A small motor turns the spindle of a switch under test, and an air slide moves it up to the switch. Your part joins the motor to the slide. 60 a year.

Datum: the motor's flange plane, on the slide's top face; x points away from the switch. The motor's axis runs along x, 28 above the slide. The motor is 42 square and lies behind the plane. It has a 22 × 2 pilot, four M3 threads on a 31 square, and a 5 mm shaft 20 long, which carries a 14 mm hub starting 2.5 from the flange. The slide has M3 threads at x = 9 and 29, y = ±10, and 4 mm dowel holes, 5.5 deep, at x = 19, y = ±10; their distance scatters by ±0.04.

On one unit in three, a hold-down finger is screwed on top, on a face 50 above the slide, with two M3 screws at x = −4, y = ±4. It pulls up with 10 N, 61 in front of its screws. The slide can push with 50 N, and the motor gives 0.45 N m.

The motor's axis must stay parallel to the slide, so foot and motor face come from one solid piece of 6061-T6. A screwed or folded angle would have to be set square each time.

The upright wall is 8 mm thick and 44 wide. If the spindle jams head-on, 50 N × 22 mm gives 2.3 MPa at its root. A 22 mm H7 bore centres the motor and leaves the hub room to turn inside. The foot is 6 mm thick, which keeps it 1 mm under the motor; its four M3 screws are sunk and go in before the motor.

Two round dowel fits could jam on the ±0.04 scatter. One dowel is pressed into the foot and centres. The other enters a slot 4.02 wide that points at the first, so it only sets the angle.

The finger's two M3 threads are cut in every saddle, which keeps one version. The piece is anodised, with the fits masked.

The model, in FreeCAD:

```python
"""Turner saddle."""

import FreeCAD as App
import Part
from FreeCAD import Vector

UP = (0, 0, 1)
DOWN = (0, 0, -1)
LEFT = (-1, 0, 0)
PITCH = {3: 0.5, 4: 0.7, 5: 0.8, 6: 1.0, 8: 1.25}
CLEARANCE = {3: 3.4, 4: 4.5, 5: 5.5, 6: 6.6, 8: 9.0}
COUNTERBORE = {3: (6, 3), 4: (8, 4.5), 5: (10, 5.5), 6: (11, 6.5), 8: (15, 8)}
LEAD_IN = 0.5
DOWEL_SEAT = {3: 2.98, 4: 3.98, 6: 5.98}  # reamed for a press fit; the other half is H7
DOWEL_SLOT_PLAY, DOWEL_SLOT_ROOM = 0.02, 1  # across the slot of a dowel that only clocks, and each way along it


def spots(way, level, pairs):
    """Places on the face at level that looks along way, each with the direction into the part; each pair gives the other two coordinates."""
    k = [abs(v) for v in way].index(1)
    return [(Vector(*p[:k], level, *p[k:]), Vector(*way) * -1) for p in pairs]


def grid(a, b, centre=(0, 0)):
    return [(centre[0] + i * a / 2, centre[1] + j * b / 2) for i in (-1, 1) for j in (-1, 1)]


SPINDLE_Z = 58
BASE_T = 10
SLIDE_H = 20
SADDLE_DOWEL_DEPTH = 5
STEPPER_PILOT = 22
STEPPER_HOLES = grid(31, 31)  # NEMA 17
SADDLE_W, SADDLE_FOOT, SADDLE_T, SADDLE_L = 44, 6, 8, 46
SADDLE_SCREWS, SADDLE_DOWELS = grid(20, 20, (19, 0)), [(19, -10), (19, 10)]
KEEPER_SCREWS = [(-4, -4), (-4, 4)]


def drilled(part, places, d, depth):
    return part.cut([Part.makeCylinder(d / 2, depth, point, into) for point, into in places])


def cleared(part, places, size, depth):
    return drilled(part, places, CLEARANCE[size], depth)


def tapped(part, places, size, depth):
    """A blind thread, with its tap drill three pitches deeper."""
    part = drilled(part, places, size, depth)
    return drilled(part, places, size - PITCH[size], depth + 3 * PITCH[size])


def seated(part, places, d, depth):
    """The bore of a fit, with its lead-in."""
    part = drilled(part, places, d, depth)
    return part.cut([Part.makeCone(d / 2 + LEAD_IN, d / 2, LEAD_IN, point, into) for point, into in places])


def slotted(part, place, toward, d, depth):
    """An H8 slot with its lead-in, for a dowel that only clocks: it points toward the round fit that centres the piece."""
    point, into = place
    along = (Vector(*toward, point.z) - point).normalize()
    across = into.cross(along)
    width = d + DOWEL_SLOT_PLAY
    r = width / 2
    near, far = point - along * DOWEL_SLOT_ROOM, point + along * DOWEL_SLOT_ROOM
    slot = Part.Wire([
        Part.LineSegment(near - across * r, far - across * r).toShape(),
        Part.Arc(far - across * r, far + along * r, far + across * r).toShape(),
        Part.LineSegment(far + across * r, near + across * r).toShape(),
        Part.Arc(near + across * r, near - along * r, near - across * r).toShape(),
    ])
    part = part.cut(Part.Face(slot).extrude(into * depth))
    mouth = [
        e for e in part.Edges
        if abs((e.CenterOfMass - point).dot(into)) < 1e-5 and (e.CenterOfMass - point).Length < width
    ]
    return part.makeChamfer(LEAD_IN, mouth)


def counterbored(part, places, size, depth):
    part = cleared(part, places, size, depth)
    return drilled(part, places, *COUNTERBORE[size])


def outline(points, y):
    """A face through (x, z), square to the y axis."""
    corners = [Vector(x, y, z) for x, z in points]
    return Part.Face(Part.makePolygon(corners + corners[:1]))


SADDLE_Z = SPINDLE_Z - BASE_T - SLIDE_H
SADDLE_TOP = SADDLE_Z + SADDLE_W / 2

top, end = SADDLE_TOP, SADDLE_L - SADDLE_T
profile = outline([(-SADDLE_T, 0), (end, 0), (end, SADDLE_FOOT), (0, SADDLE_FOOT), (0, top), (-SADDLE_T, top)], -SADDLE_W / 2)
saddle = profile.extrude(Vector(0, SADDLE_W, 0))
saddle = drilled(saddle, spots(LEFT, -SADDLE_T, [(0, SADDLE_Z)]), STEPPER_PILOT, SADDLE_T)  # H7
saddle = cleared(saddle, spots(LEFT, -SADDLE_T, [(y, z + SADDLE_Z) for y, z in STEPPER_HOLES]), 3, SADDLE_T)
saddle = counterbored(saddle, spots(UP, SADDLE_FOOT, SADDLE_SCREWS), 3, SADDLE_FOOT)
saddle = seated(saddle, spots(DOWN, 0, SADDLE_DOWELS[:1]), DOWEL_SEAT[4], SADDLE_FOOT)
saddle = slotted(saddle, *spots(DOWN, 0, SADDLE_DOWELS[1:]), SADDLE_DOWELS[0], 4, SADDLE_DOWEL_DEPTH)  # shuts in the dowel that stands in the slide's table
saddle = tapped(saddle, spots(UP, top, KEEPER_SCREWS), 3, 7)

result = saddle
Part.show(result)
```
